- Weatherproof cover over the motor controllers and switchgear on a robot's upright steel panel.
- Datum: the panel's face and the centre of the equipment.
- The equipment covers 322 × 267 mm. Its leads stand up to 89 mm off the panel.
- A foam gasket, 368 × 316 mm outside and 18 mm wide, seals to the panel.
- Eight M4 threaded posts stand 2.5 mm off the panel, at ±176 and 0 along and ±150 and 0 across, with none in the centre. They set the gasket's squeeze. The screws have 9.4 mm flanged heads.
- Rain, dust and the sun's heat, up to 40 K warmer than at assembly. The robot's steel shell, over the cover, keeps direct sunlight off it.
- 60 a year, taken off for service.

Sixty a year suit vacuum forming: one raised tool, ABS sheet, a trim and a drill jig.

The hood is 90 mm deep inside. Sitting on the posts, it leaves 92.5 mm over the panel for leads that reach 89. At its base it measures 332 × 280 mm inside, about 5 mm clear of the equipment all round. The walls lean in by 3 degrees to release from the tool. Inside radii of 5 and 6 mm keep the sheet from thinning at sharp edges; the wall is 2.2 mm.

An 18 mm flange covers the gasket. Its eight holes are 5.5 mm for M4 screws, because ABS grows more than steel: 231 × 40 × (0.00009 − 0.000012) = 0.72 mm at the corner screws, and the holes allow 0.75. The screws' flanges span them.

The part in build123d (millimetres):

```python
"""Box lid. A vacuum-formed hood over the equipment panel. z = 0 is the underside of its flange, 2.5 mm off the panel's face."""

from build123d import *

CLEAR = {3: 3.4, 4: 4.5, 5: 5.5, 6: 6.6, 8: 9, 10: 11}
LID = (368, 316)
LID_FLANGE = 18
LID_H = 90
LID_WALL = 2.2
LID_DRAFT = 3
LID_CORNER = 12
LID_SCREW_EDGE = 8
LOW = (Align.CENTER, Align.CENTER, Align.MIN)
HIGH = (Align.CENTER, Align.CENTER, Align.MAX)
LID_HOLES = [(a * (LID[0] / 2 - LID_SCREW_EDGE), b * (LID[1] / 2 - LID_SCREW_EDGE)) for a in (-1, 0, 1) for b in (-1, 0, 1) if a or b]


def lid_form(grown=0.0):
    """The forming tool: the room under the lid on a base, or that grown by the lid's wall."""
    with BuildPart() as form:
        with BuildSketch(Plane.XY.offset(grown)):
            RectangleRounded(LID[0] - 2 * (LID_FLANGE - grown), LID[1] - 2 * (LID_FLANGE - grown), LID_CORNER + grown)
        extrude(amount=LID_H, taper=LID_DRAFT)
        fillet(form.edges().group_by(Axis.Z)[-1], 6 + grown)
        with Locations((0, 0, grown)):
            Box(LID[0] + 40, LID[1] + 40, 10, align=HIGH)
        fillet([edge for edge in form.edges() if abs(edge.center().Z - grown) < 0.01 and abs(edge.center().X) < LID[0] / 2 and abs(edge.center().Y) < LID[1] / 2], 5 - grown)
    return form.part


with BuildPart() as lid:
    add(lid_form(LID_WALL))
    Box(*LID, 2 * LID_H, align=LOW, mode=Mode.INTERSECT)
    add(lid_form(), mode=Mode.SUBTRACT)
    with Locations(LID_HOLES):
        Hole(CLEAR[5] / 2)

result = lid.part
```
